The rotor shaft of a 190 W servo motor is also its output. All positions are in mm from the mounting face, plus toward the output end.

Requirements:
- Output: 14 h6 from at least +5 to +30, M5 centre thread, run-out within 0.035.
- Front cover hole: 15.6 diameter, −1 to +2.5.
- Front bearing: bore 15, −3 to −14, inner ring 21.4 outside.
- Rotor core with end rings: bore 16, −21 to −52, pressed on from behind.
- Brake hub: bore 14, −67.6 to −74.6, pressed on.
- Brake body: bore 14, −78 to −103.7, must not touch.
- Rear bearing: bore 10, −104.5 to −112.5, locates the shaft both ways.
- Encoder hub: bore 6, bottoms at −124, held by a central M3 screw.
- Loads: 350 N across at +15, 70 N inward, 1.6 Nm peak drive, 3.6 Nm from the brake.
- 10,000 a year.

Six fits on one axis call for a turned bar with the seats ground between its own centres. C45 is ample: at the 14.6 mm relief under the front bearing's rear edge, 350 N bends it to about 26 MPa.

Every diameter falls away from a 19 mm collar between front bearing and rotor. The bearing comes on from the front, all else from the rear, and each piece passes freely over the steps before its own seat. The collar stops both the bearing and the rotor.

The core and hub seats are 0.04 mm over nominal for a press fit, the bearing journals 0.006 mm. Reliefs 1.1 mm wide and 0.2 mm deep let the wheel run out at the shoulders. Through the brake the shaft is 13 mm, which leaves 0.5 mm all round.

A shoulder ahead of the rear bearing and a circlip groove behind it locate the shaft. Both end threads have 60° centres for the grinding.

The part in build123d (millimetres):

```python
"""Shaft."""

import functools
import math
from build123d import *

def slope(depth, angle):
    return depth * math.tan(math.radians(angle))


TAP_DRILL = {2.5: 2.05, 3: 2.5, 5: 4.2}
DRILL_ANGLE = 140
DRILL_PAST = 1.3                        # full-size hole under a blind thread
FLANGE_T = 9
COLLAR_T = 1
SPIGOT_H = 2.5
SPRING_SEAT_Z = -1
HOUSING_Z, HOUSING_L = -FLANGE_T - COLLAR_T, 105.5
HOUSING_END_Z = HOUSING_Z - HOUSING_L
REAR_BORE_L = 10
SHEET_T = 0.5
SHEETS = 50
STACK_L = SHEETS * SHEET_T
CORE_Z = -24
CORE_END_Z = CORE_Z - STACK_L
ROTOR_BORE_D = 16
RING_T = 3
FRONT_BEARING, REAR_BEARING = (15, 35, 11, 21.4), (10, 26, 8, 15.1)     # 6202 floats, 6000 locates
WAVE_H = 1.5
SHIM_T = 0.5
FRONT_BEARING_Z = SPRING_SEAT_Z - WAVE_H - SHIM_T
CARRIER_Z = HOUSING_END_Z + REAR_BORE_L
PAD_H = 3
LIP_T = 2
SEAT_FLOOR = PAD_H - LIP_T
SEAT_MOUTH = SEAT_FLOOR - REAR_BEARING[2]
POST_TOP = -12.5
CIRCLIP_GROOVE_D = 9.6
BRAKE_L = 24.5
BRAKE_Z = CARRIER_Z + PAD_H + BRAKE_L   # the pole face
AIR_GAP = 0.12
ARMATURE_T = 2.8
HUB_L = 7
HUB_BORE_D = 14
HUB_Z = BRAKE_Z + AIR_GAP + ARMATURE_T + 0.5
ENCODER_Z = CARRIER_Z + POST_TOP
ENCODER_NOSE = 1.5
STUB_D = 6
STUB_END_Z = -124
SHAFT_D, SHAFT_L = 14, 30               # 14 h6 x 30, centre thread M5 to DIN 332
CENTRE_THREAD_L, STUB_THREAD_L = 12.5, 7.5
PRESS_FIT, BEARING_FIT = 0.04, 0.006    # seats of rotor core and brake hub s6 in reamed H7 bores; bearing journals k5
RELIEF_W, RELIEF_DEPTH, SHAFT_CHAMFER, SHOULDER_EDGE = 1.1, 0.2, 0.4, 0.2
REAR_BEARING_Z = CARRIER_Z + SEAT_FLOOR
SHAFT_STEPS = [                         # diameter, where it ends, ground
    (SHAFT_D, SPIGOT_H, True),
    (FRONT_BEARING[0] + BEARING_FIT, FRONT_BEARING_Z - FRONT_BEARING[2], True),
    (19, CORE_Z + RING_T, False),
    (ROTOR_BORE_D + PRESS_FIT, CORE_END_Z - RING_T - 1, True),
    (15.6, HUB_Z + HUB_L, False),
    (HUB_BORE_D + PRESS_FIT, HUB_Z - 0.5, True),
    (13, REAR_BEARING_Z, False),
    (REAR_BEARING[0] + BEARING_FIT, ENCODER_Z + ENCODER_NOSE + 1, True),
    (STUB_D - 0.01, STUB_END_Z, True),
]
SHAFT_COLLAR = 2                        # the step that all others fall away from


def section(points):
    """Half of a round piece's section, as (radius, z) corners; a third number rounds that corner."""
    with BuildSketch(Plane.XZ) as half:
        with BuildLine():
            Polyline(*[p[:2] for p in points], close=True)
        make_face()
        for r, z, radius in (p for p in points if len(p) == 3):
            fillet(half.vertices().sort_by_distance((r, z, 0))[0], radius)
    return half.sketch


def ring_section(inner_d, outer_d, z0, z1, edge=0):
    a, b = inner_d / 2, outer_d / 2
    if not edge:
        return section([(a, z0), (b, z0), (b, z1), (a, z1)])
    return section([(a + edge, z0), (b - edge, z0), (b, z0 + edge), (b, z1 - edge), (b - edge, z1), (a + edge, z1), (a, z1 - edge), (a, z0 + edge)])


@functools.cache
def tapped_hole(size, length):
    """Blind thread down from z = 0, with the tap drill's run-on and point."""
    core, depth = TAP_DRILL[size] / 2, length + DRILL_PAST
    with BuildPart() as hole:
        revolve(section([(0, 0), (size / 2, 0), (size / 2, -length), (core, -length), (core, -depth),
                         (0, -depth - slope(core, 90 - DRILL_ANGLE / 2))]), Axis.Z)
    return hole.part


def facing(z, points, up=True):
    """Places on a face at z that looks up or down the axis."""
    return [Location((x, y, z), (0 if up else 180, 0, 0)) for x, y in points]


def shaft_steps():
    """Each step as (diameter, front z, rear z, ground)."""
    fronts = [SHAFT_L] + [end for _, end, _ in SHAFT_STEPS[:-1]]
    return [(d, front, end, ground) for (d, end, ground), front in zip(SHAFT_STEPS, fronts)]


def shaft_outline(stock=0):
    """(radius, z) from the shaft end to the encoder stub. Each ground seat has a lead-in at the end that faces away from the collar,
    and a low one is all lead-in; the steps between them are square shoulders with a broken edge."""
    steps, points = shaft_steps(), []
    radii = [d / 2 + stock * ground for d, _, _, ground in steps]
    for k, (r, (_, front, rear, ground)) in enumerate(zip(radii, steps)):
        c = SHAFT_CHAMFER + stock if ground else SHOULDER_EDGE
        before, after = (next_r if ground and r - next_r < 0.9 else r - c for next_r in (([0] + radii)[k], (radii + [0])[k + 1]))
        points += [(before, front), (r, front - c)] if k <= SHAFT_COLLAR else [(r, front)]
        points += [(r, rear + c), (after, rear)] if k >= SHAFT_COLLAR else [(r, rear)]
    return list(dict.fromkeys(points))


def shaft_grooves():
    """(root diameter, front z): a relief where a ground step meets its shoulder, and the circlip's groove."""
    reliefs = [(round(d) - 2 * RELIEF_DEPTH, rear + RELIEF_W if k < SHAFT_COLLAR else front)
               for k, (d, front, rear, ground) in enumerate(shaft_steps()) if ground]
    return reliefs + [(CIRCLIP_GROOVE_D, CARRIER_Z + SEAT_MOUTH)]


CENTRE_D = {5: 7, 3: 3.6}               # mouth of the 60 degree centre on each thread

with BuildPart() as shaft:
    revolve(section([(0, SHAFT_L), *shaft_outline(), (0, STUB_END_Z)]), Axis.Z)
    for d, z in shaft_grooves():
        revolve(ring_section(d, 20, z - RELIEF_W, z), Axis.Z, mode=Mode.SUBTRACT)
    for size, length, z, up in ((5, CENTRE_THREAD_L, SHAFT_L, True), (3, STUB_THREAD_L, STUB_END_Z, False)):
        with Locations(*facing(z, [(0, 0)], up)):
            add(tapped_hole(size, length), mode=Mode.SUBTRACT)
            Cone(0, CENTRE_D[size] / 2, slope(CENTRE_D[size] / 2, 60), align=(Align.CENTER, Align.CENTER, Align.MAX), mode=Mode.SUBTRACT)

result = shaft.part
```
